This visible lid covers a robotic mower's keypad. Datum: the hinge pin's axis on the centre line; distances run back and up from it.

- Pin: 4 mm, 50 mm long, in fixed lugs whose outer faces are 19 mm to each side. A spring opens it to 45°, against two ribs 21 mm to each side, their tops 7 mm ahead and 10 mm below.
- A stop paddle begins 224 mm back. Its edge, underside 39 mm up, must hold the lid and let it click shut.
- The deck round the keypad is 21 mm up.
- A ring magnet 10 × 4 × 3 mm, its underside 10.5 mm up in a 14.6 mm well, 140 mm back and 32 mm right, reports the lid shut.
- A satellite antenna looks up through the lid.
- A hand may lean on it with 100 N near the rear.
- Sun, rain. 30,000 a year.

The antenna rules out metal, and a leaning hand asks for toughness, so I mould the lid in UV-stabilised polycarbonate with 2.5 mm walls; the plain grade turns brittle in the sun. A polished cavity would show sink marks: the eyes and the feet meet the roof 4 and 4.2 mm thick, where about 1.5 mm is the usual limit, and a magnet's post with a solid root would be 6.5 mm. So the cavity's roof and sides get a fine spark-eroded grain that hides them, for which the sides' 2° of draft is enough, and the hole in the post runs up to the roof's underside, which leaves a wall of 2.3 mm round it.

Two eyes, 4 mm thick, hang just outside the fixed lugs and so locate the lid sideways. Each has a nose 12 mm ahead of the pin, which swings down on to the fixed rib at 45° and ends the opening.

At the rear, two hooks reach 4 mm past the lid's edge and under the paddle. Below each a ramp of 20° to the vertical pushes the paddle aside, so the lid clicks shut by itself.

Two feet near the rear end 0.8 mm above the deck. When someone leans on the lid they land, and 100 N goes straight down at about 5 MPa in each foot instead of into hinge and hooks. A post carries the magnet on a screw. The outer upper edge is bevelled.

The part in build123d (millimetres):

```python
"""Lid, shut. The origin is on the ground under the mower's rear axle; +y points back, +x to the mower's left, and the hinge pin's axis lies at y = -236, z = 203."""

import math
from functools import cache
from build123d import *

PILOT = {2.9: 2.3, 3.5: 2.8, 4.2: 3.35}  # cored holes for thread-forming screws
TOWER_LEVELS = (208, 224, 210)
CAP, CAP_TOP, CAP_WALL, CAP_SPLIT_Y = [(57, -250, 42), (65, -125, 600), (55, 42, 16)], [(60, 247), (-150, 241, 500), (-270, 216)], 2.5, -12
LID_HINGE = (-236, 203)
LID_PIN = (4, 50)
LID_NOSE = (-12, -2)
LID_LUG_X = (15, 19.3)
LATCH_X, LATCH_W, LATCH_Z, LATCH_REACH, LATCH_RAMP = 32, 4, 242, 4, 20  # the paddle lets go at 8.3 degrees of its stroke
CAP_BEVEL = 5.5
LID_EDGE = [(-260, 207), (CAP_SPLIT_Y - 0.1, 228)]  # y, z of its lower edge
LID_FEET = [(48.5, -24)]  # land on the deck when the lid is leaned on
MAGNET_POST = 6
KEY_AT = (32, -96)
LID_MAGNET_AT, LID_MAGNET_Z = (-KEY_AT[0], KEY_AT[1]), 213.5  # the shut lid's magnet dips into its well, the mirror image of one for the mower's safety key at KEY_AT
RING_MAGNET_T = 3  # thickness


def tan(degrees):
    return math.tan(math.radians(degrees))


def both(places):
    """Each place, and its twin on the other side."""
    return [(side * p[0], *p[1:]) for p in places for side in ((1, -1) if p[0] else (1,))]


def rounded(corners, plane=Plane.XY, inset=0):
    """For corners (u, v) or (u, v, radius) that run anticlockwise, moved in by inset: where each rounding starts, peaks and ends."""
    points, arcs = [Vector(c[0], c[1]) for c in corners], []
    for k, corner in enumerate(corners):
        a, b = (points[k - 1] - points[k]).normalized(), (points[(k + 1) % len(points)] - points[k]).normalized()
        half, way = math.acos(a.dot(b)) / 2, math.copysign(1, b.cross(a).Z)
        middle = (a + b).normalized()
        tip = points[k] + middle * (way * inset / math.sin(half))
        radius = max(corner[2] - way * inset, 0.5) if corner[2:] else 0
        arc = (tip + a * (radius / math.tan(half)), tip + middle * (radius / math.sin(half) - radius), tip + b * (radius / math.tan(half))) if radius else (tip,)
        arcs.append([plane.origin + plane.x_dir * p.X + plane.y_dir * p.Y for p in arc])
    return arcs


def outline(corners, plane=Plane.XY, inset=0):
    """The closed wire through such corners."""
    arcs, edges = rounded(corners, plane, inset), []
    for arc, following in zip(arcs, arcs[1:] + arcs[:1]):
        edges += [Edge.make_three_point_arc(*arc)] if arc[1:] else []
        edges.append(Edge.make_line(arc[-1], following[0]))
    return Wire(edges)


def whole(half):
    """Corners of the left half, front to rear, completed by those of the right."""
    return [*half, *((-c[0], *c[1:]) for c in half[::-1] if c[0])]


def tapered(corners, start, end, draft=1, inset=0, plane=Plane.XY):
    """Two sketches of one outline, at start and end along the plane's normal; the second is smaller by the draft."""
    return [Face(outline(corners, plane.offset(at), inset + abs(at - start) * tan(draft))) for at in (start, end)]


def drafted(corners, start, end, draft=1, inset=0, plane=Plane.XY):
    """The prism between such sketches, as a tool body."""
    ends = tapered(corners, start, end, draft, inset, plane)
    return Solid.make_loft([face.outer_wire() for face in ends], ruled=True) if draft else Solid.extrude(ends[0], plane.z_dir * (end - start))


def peg(at, start, end, d, draft=1, plane=Plane.XY):
    """A boss, or the pin that cores a hole: d across at start, thinner by the draft toward end."""
    foot = Plane(plane.from_local_coords((at[0], at[1], start)), z_dir=plane.z_dir * math.copysign(1, end - start))
    length = abs(end - start)
    return Solid.make_cone(d / 2, d / 2 - length * tan(draft), length, foot) if draft else Solid.make_cylinder(d / 2, length, foot)


def across(corners, inset=0):
    """A side outline (y, z), drawn out to both sides."""
    return drafted(corners, -300, 300, 0, inset, Plane.YZ)


def crowned(prism, top, size, bevel=False):
    """A prism under a curved top, with the edge between them rounded or bevelled."""
    body = (prism & top).solid()
    edges = [e for f in body.faces() if f.normal_at().Z > 0.3 for e in f.edges()]
    rim = [e for e in edges if edges.count(e) == 1]
    return body.chamfer(size, None, rim) if bevel else body.fillet(size, rim)


def screw_hole(at, mouth, end, d, plane=Plane.XY):
    """The cored hole for a thread-forming screw."""
    return peg(at, mouth, end, PILOT[d] + 0.1, 0.6, plane)


def cap_body(wall=0):
    """Lid and STOP paddle share one outer shape."""
    return crowned(drafted(whole(CAP), 195, 255, 2, wall), across([(-270, 180), (60, 180), *CAP_TOP], wall), CAP_BEVEL - 0.6 * wall, bevel=True)


def side_plate(x, thick, corners, top):
    """A plate that hangs from z = top between x and x + thick, thinner below."""
    faces = [Plane(Vector(at + way * top * tan(0.6), 0, 0), x_dir=(0, 1, 0), z_dir=(1, 0, way * tan(0.6))) for at, way in ((x, 1), (x + thick, -1))]
    return Solid.make_loft([outline(corners, face) for face in faces], ruled=True)


def magnet_post(at, seat, roof):
    """Hangs from the roof, for a ring magnet and its screw; the hole runs up to the roof's underside, so that the root isn't solid."""
    return peg(at, seat, roof, MAGNET_POST, -0.6) - screw_hole(at, seat, roof - 3, 2.9)


@cache
def make_lid():
    (y, z), end = LID_HINGE, CAP_SPLIT_Y - 0.5
    eye = [(y + LID_NOSE[0], z + LID_NOSE[1]), (y + 5, z - 7, 5), (y + 7.5, z + 30), (y + LID_NOSE[0] - 0.4, z + 30)]
    with BuildPart() as lid:
        add(cap_body())  # roof and sides are grained, to hide sink marks over eyes, feet and post
        add(across([*LID_EDGE, (end, 260), (-260, 260)]), mode=Mode.INTERSECT)
        add(cap_body(CAP_WALL) & across([(-260, 180), (end - 1.5, 180), (end - 2.8, 260), (-260, 260)]), mode=Mode.SUBTRACT)
        add([side_plate(x, 4, eye, z + 20) & cap_body(1) for x in (LID_LUG_X[1], -LID_LUG_X[1] - 4)])
        add([peg(at, TOWER_LEVELS[1] + 0.8, 243, 3.6, -1) for at in both(LID_FEET)])
        add(magnet_post(LID_MAGNET_AT, LID_MAGNET_Z + RING_MAGNET_T, 243) & cap_body(1))
        ramp = LATCH_Z - 1 - LATCH_REACH / tan(LATCH_RAMP)
        for x in (LATCH_X, -LATCH_X):  # hooks that the paddle holds down, with a steep lead-in under them
            add(drafted([(end - 1, ramp), (end, ramp), (end + LATCH_REACH, LATCH_Z - 1), (end + LATCH_REACH, LATCH_Z), (end - 1, LATCH_Z)], x - LATCH_W / 2,
                x + LATCH_W / 2, 0, plane=Plane.YZ))
        add(peg(LID_HINGE, -30, 30, LID_PIN[0] + 0.25, 0, Plane.YZ), mode=Mode.SUBTRACT)
    return lid.part


result = make_lid()
```
